The landing legs of a drone are bolted on under its belly. Inside, this part takes the bolts and passes the landing shock from the thin skin to the frame.

Datum: bottom edges of the two frame plates, midway between the bolts; z up.

- The plates are 3 mm thick, with outer faces 85 apart. A plywood tray lies between them, its underside at z = 0.
- The skin's inner face lies at about z = -24 in the middle, -18 at x = ±30 and -10 at x = ±42.
- Four M4 bolts come up from outside on 60 (across) x 30 and end at z = -5.4. The legs are changed in the field, but nothing inside can be reached then.
- A battery hook, 16 wide, dips to z = -2.8 at the middle of the front edge, 15 to 25 ahead of the datum.
- Landing pushes up with 148 N; on one foot, two bolts pull with 136 N each.
- 100 a year.

The space between a flat frame and a curved belly tapers from 24 mm to 10, so I print a PA12 block that fills it, 85 x 44 mm in plan. It is bonded to skin, tray and plates, and a landing on both feet reaches the plates' edges in compression. On one foot the far side pulls instead: 272 N on about 590 mm² of bond with plate and tray, or 0.5 MPa, which epoxy on roughened nylon holds.

Nobody can hold a nut once the hull is shut. Four M4 lock nuts therefore slide outward from the middle pocket along channels 7.2 mm wide, whose flanks keep them from turning. They sit 12 mm below the frame. A roof above keeps them from lifting when a bolt is started, and the bolts draw them onto the nylon below. The channels are open towards the middle, so each nut is glued in, lined up on a bolt and with its thread kept clean; otherwise it could slide away while a leg is off. Inside its chamfer a nut's face may be only 5.9 mm across, so at 136 N it bears on about 11 mm² round the 4.5 mm hole, or 12 MPa, which PA12 carries. Tightening loads it more: 0.2 N m beyond the nut's own drag clamps with about 250 N, or 22 MPa, and the bolts are tightened no further.

Most of the middle is open, 46 x 39 mm, and each side has a pocket of 14 x 17 mm between the bolts to save weight. A notch 19 mm wide and 3.5 deep in the front edge clears the battery's hook.

The model, in build123d:

```python
"""Leg saddle, drawn in the aircraft's coordinates: y runs aft, z up, and the brief's datum lies at (0, -205, -51)."""

import math
from bisect import bisect
from functools import cache
from build123d import *

GLUE = 0.1
PLY = 3
PRINT_PLAY = 0.3
SIDES = (1, -1)
M4_CLEAR = 4.5
M4_NUT = 7.2
HULL = [(-372, 63, -68, 62, 0), (-320, 66, -71, 65, 0), (-200, 69, -76, 69, 0), (0, 70, -81, 74, 0), (200, 69, -80, 74, 0),
        (375, 62, -70, 70, 0), (480, 52, -54, 64, 0), (570, 41, -36, 54, 0), (660, 27, -16, 38, 6), (770, 10, 0, 19, 10)]
HULL_FULL, HULL_DRAFT, HULL_WALL = 2.2, 1.5, 0.9  # formed skins are drawn at their least wall
NOSE_Y = HULL[0][0]
NOSE_L = 68
TAIL_Y = 570
BAY_W = 79
FLOOR_Z = -51
FOOT_W = 16
FOOT_T = 2.5
LEG_Y = -205
LEG_BOLTS = (60, 30)
BLOCK_L = 44
NUT_Z = -63
NUT_H = 5
BLOCK_POCKET = 44
SADDLE_SIDE = (33, 14, 17)


def blend(rows, u):
    """The row at u, on a smooth curve through the rows that never overshoots them."""
    rates = [[(q - p) / (b[0] - a[0]) for p, q in zip(a, b)] for a, b in zip(rows, rows[1:])]
    slopes = [rates[0], *([2 * p * q / (p + q) if p * q > 0 else 0 for p, q in zip(a, b)] for a, b in zip(rates, rates[1:])), rates[-1]]
    k = min(max(bisect([r[0] for r in rows], u) - 1, 0), len(rows) - 2)
    h = rows[k + 1][0] - rows[k][0]
    t = (u - rows[k][0]) / h
    return [(1 + 2 * t) * (1 - t) ** 2 * a + t * (1 - t) ** 2 * h * p + t * t * (3 - 2 * t) * b + t * t * (t - 1) * h * q
            for a, b, p, q in zip(rows[k], rows[k + 1], slopes[k], slopes[k + 1])][1:]


def steps(a, b, count):
    return [a + (b - a) * k / count for k in range(count + 1)]


def arch_point(y, half, mid, high, full, draft, angle):
    c, s = math.cos(angle), abs(math.sin(angle))
    r = (abs(c) ** full + s ** full) ** (-1 / full)
    return Vector((half - math.tan(math.radians(draft)) * abs(high) * r * s) * r * c, y, mid + high * r * s)


def arch(y, half, mid, high, full, draft=0):
    """The upper or lower half of a rounded section across y; full = 2 is an ellipse."""
    lean = math.tan(math.radians(draft)) * abs(high)
    points = [arch_point(y, half, mid, high, full, draft, a) for a in steps(0, math.pi, 12)]
    return Edge.make_spline(points, [Vector(-lean, 0, way * high) * (math.pi / 12) for way in (1, -1)], parameters=list(range(13)), scale=False)


def closed(curve, *corners):
    points = [curve @ 1, *map(Vector, corners), curve @ 0]
    return Wire([curve, *(Edge.make_line(p, q) for p, q in zip(points, points[1:]))])


def hull_row(y, side, wall=0, dome=False):
    half, belly, back, mid = blend(HULL, NOSE_Y if dome else y)
    size = math.sqrt(1 - ((NOSE_Y - y) / (NOSE_L - wall)) ** 2) if dome else 1
    return y, (half - wall) * size, mid, ((back if side > 0 else belly) - mid - side * wall) * size, HULL_FULL, HULL_DRAFT * size ** 8


def hull_stations():
    return [NOSE_Y - 20, *steps(NOSE_Y, TAIL_Y, 24), TAIL_Y + 20]


@cache
def hull_half(side, wall=0, skirt=0):
    """The hull above or below z = 0; a skirt carries it on past that plane, with draft."""
    curves = [arch(y, half, 0, mid + high, *form) for y, half, mid, high, *form in (hull_row(at, side, wall) for at in hull_stations())]
    return Solid.make_loft([closed(c, *([c @ 1 + (-skirt / 10, 0, -side * skirt), c @ 0 + (skirt / 10, 0, -side * skirt)] if skirt else [])) for c in curves])


def rod(d, start, way, length):
    return Solid.make_cylinder(d / 2, length, Plane(start, z_dir=way))


def prism(x, y, w, length, r, z0, z1):
    with BuildSketch() as outline:
        with Locations((x, y)):
            RectangleRounded(w, length, r)
    return Solid.extrude(outline.face().moved(Pos(0, 0, z0)), (0, 0, z1 - z0))


def grid(pitch, x=0, y=0):
    return [(x + i * pitch[0] / 2, y + j * pitch[1] / 2) for j in (-1, 1) for i in (-1, 1)]


with BuildPart() as saddle:
    add(prism(0, LEG_Y, BAY_W + 2 * PLY, BLOCK_L, 3, -90, FLOOR_Z - GLUE) & hull_half(-1, HULL_WALL + GLUE / 2))
    add(prism(0, LEG_Y, BLOCK_POCKET + 2, BLOCK_L - 5, 3, -90, 0), mode=Mode.SUBTRACT)
    add([prism(side * SADDLE_SIDE[0], LEG_Y, *SADDLE_SIDE[1:], 3, -90, 0) for side in SIDES], mode=Mode.SUBTRACT)
    add([rod(M4_CLEAR, (x, y, -90), (0, 0, 1), 50) for x, y in grid(LEG_BOLTS, 0, LEG_Y)], mode=Mode.SUBTRACT)
    with BuildSketch(Plane.XY.offset(NUT_Z)):  # the nuts slide in from the middle pocket, under a roof
        with Locations(*grid(LEG_BOLTS, 0, LEG_Y)):
            RegularPolygon(M4_NUT / 2, 6, major_radius=False)
        with Locations(*grid((0, LEG_BOLTS[1]), 0, LEG_Y)[::2]):
            Rectangle(LEG_BOLTS[0], M4_NUT)
    extrude(amount=NUT_H + PRINT_PLAY, mode=Mode.SUBTRACT)
    with Locations((0, LEG_Y - BLOCK_L / 2, FLOOR_Z)):  # for the battery's hook
        Box(FOOT_W + 3, 8, 2 * (FOOT_T + 1), mode=Mode.SUBTRACT)

result = saddle.part
```
